This part makes the sides and back of a sealed transformer tank, between front plate, floor and rim. Depths count from the front plate's oil face, heights from the pad.

- Outside, the tank is 1,000 mm wide and 475 mm deep. The floor's top is at 85 mm and the rim's underside at 1,385 mm.
- A cooling panel lies on the back, 975.5 mm wide and 200 to 1,200 mm high. Oil must reach its 18 hollow fins, which span 860 mm and stand from 215 to 1,185 mm.
- A 44 mm drain boss enters the right side, 218 mm deep and 162 mm high.
- Ribs brace the sides at 395, 685 and 1,125 mm. Channels cross the back at 100 to 205 and 1,195 to 1,375 mm.
- Two lifting hooks a side pull up to 8 kN each.
- Hot oil at 69 kPa plus its head; outdoors.
- Yearly need: 300.

A leak is the main risk, so both sides and the back are one 5 mm sheet of S235, laser-cut and folded into a U. The rear corners are bends of 6 mm inside radius and need no seam. Upright seams remain only at the front plate and along the cooling panel's two sides.

Two windows, each 880 × 455 mm, open the back to the fins. They are about 10 mm wider than the row of fins at each end, and they begin and end level with the fins, so every fin is fed at top and bottom. Round the windows the cooling panel keeps a land of 15 mm above and below and 48 mm at the sides for its weld.

A 60 mm strap stays between the windows and ties the upright edges together at mid-height. The windows' corners have a 30 mm radius, which eases the stress there.

The drain's hole is 44.2 mm, a close fit for welding the boss.

The model, in FreeCAD:

```python
"""Tank wall. Both sides and the back. Two windows open into the fins, with a strap between them.

x = 0 is the front plate's oil face, and z = 0 the floor's top, 85 above the pad. The right side, seen from the front, is at -y.
"""

import FreeCAD as App
import Part
from FreeCAD import Vector

NPT_1 = 33.4
NPT_1_4 = 13.7
HALF_COUPLING = {NPT_1: (44, 30), NPT_1_4: (19, 17.5)}  # ASME B16.11 class 3000: outside, length
TANK_D, TANK_W, WALL_T, WALL_R = 475, 1000, 5, 6
FLOOR_Z = 85
WINDOW_STRAP, WINDOW_W, WINDOW_R = 60, 880, 30
RIM_Z = 1385
FIN_PANEL_Z = 200
FIN_PANEL_H = 1000
FIN_RIM = 15
DRAIN_X, DRAIN_Z = 218, 162


def bent_block(depth, width, height, r):
    """A block from x = 0, centred on y, with its two upright edges at the back rounded."""
    block = Part.makeBox(depth, width, height, Vector(0, -width / 2, 0))
    edges = [e for e in block.Edges if e.BoundBox.ZLength > height / 2 and e.CenterOfMass.x > depth / 2]
    return block.makeFillet(r, edges)


def boss_hole(thread):
    return HALF_COUPLING[thread][0] + 0.2


height = RIM_Z - FLOOR_Z
window_h = (FIN_PANEL_H - WINDOW_STRAP) / 2 - FIN_RIM

outside = bent_block(TANK_D, TANK_W, height, WALL_R + WALL_T)
inside = bent_block(TANK_D - WALL_T, TANK_W - 2 * WALL_T, height, WALL_R)
wall = outside.cut(inside)

middle_z = FIN_PANEL_Z + FIN_PANEL_H / 2 - FLOOR_Z
for z in (middle_z - WINDOW_STRAP / 2 - window_h, middle_z + WINDOW_STRAP / 2):
    window = Part.makeBox(WALL_T, WINDOW_W, window_h, Vector(TANK_D - WALL_T, -WINDOW_W / 2, z))
    corners = [e for e in window.Edges if e.BoundBox.YLength < 1 and e.BoundBox.ZLength < 1]
    wall = wall.cut(window.makeFillet(WINDOW_R, corners))

drain = Part.makeCylinder(
    boss_hole(NPT_1) / 2, WALL_T, Vector(DRAIN_X, -TANK_W / 2, DRAIN_Z - FLOOR_Z), Vector(0, 1, 0)
)
wall = wall.cut(drain)

result = wall
Part.show(result)
```
